The circulating fan of an incubator sits in the front of a sheet-metal air duct. A carrier is needed that holds it there and lets it be changed from the front while the duct stays in place. All positions are from the fan's axis.

- Duct: flat front with a 152 mm round hole, crossed by a level slot of 174 × 26 mm through which the fan's lugs pass. M4 nuts sit at ±78 mm across and ±78 mm up.
- Fan: 0.6 kg, 38 mm deep, behind the carrier; air throat 142 mm; M4 threads in its lugs at ±81 mm, level with the axis.
- Finger guard: in front, on the fan's own screws.
- Air must not leak back round the fan.
- Chamber air up to 80 °C, wiped with 70% ethanol.
- Needed: 400 a year.

The duct's opening has to be large enough for the fan to pass, and this plate then closes what is left of it. A 178 mm square covers the 174 mm lug slot with 2 mm at each end; anything under 174 mm would leave a leak. It also gives the corner screws 11 mm to the edge.

The central hole is 142 mm, the same as the fan's throat, so the plate doesn't narrow the air's way. Two 4.5 mm holes at ±81 mm take the fan and its guard, and four more at the corners hold the plate to the duct. With those four screws out, plate, fan and guard come forward as one unit.

Flat 1 mm stainless 304 is enough. The fan weighs 5.9 N and its middle hangs 19 mm behind the plate, so it pulls the lower screws with only 5.9 × 19 / 156 = 0.7 N. The plate is laser-cut with 6 mm corners, needs no bend, and is passivated for ethanol.

The part in CadQuery (millimetres):

```python
"""Fan plate."""

import cadquery as cq

SIDES = (-1, 1)
STAINLESS = 1
FAN_PLATE = 178
FAN_THROAT = 142
FAN_PITCH = 162
FAN_HOLES = [(s * FAN_PITCH / 2, 0) for s in SIDES]
FAN_PLATE_HOLES = [(s * 78, u * 78) for s in SIDES for u in SIDES]


result = (
    cq.Workplane("XY")
    .box(FAN_PLATE, FAN_PLATE, STAINLESS, centered=(True, True, False))
    .edges("|Z")
    .fillet(6)
    .cut(cq.Workplane("XY").circle(FAN_THROAT / 2).extrude(STAINLESS))
    .cut(
        cq.Workplane("XY")
        .pushPoints(FAN_HOLES + FAN_PLATE_HOLES)
        .circle(4.5 / 2)
        .extrude(STAINLESS)
    )
)
```
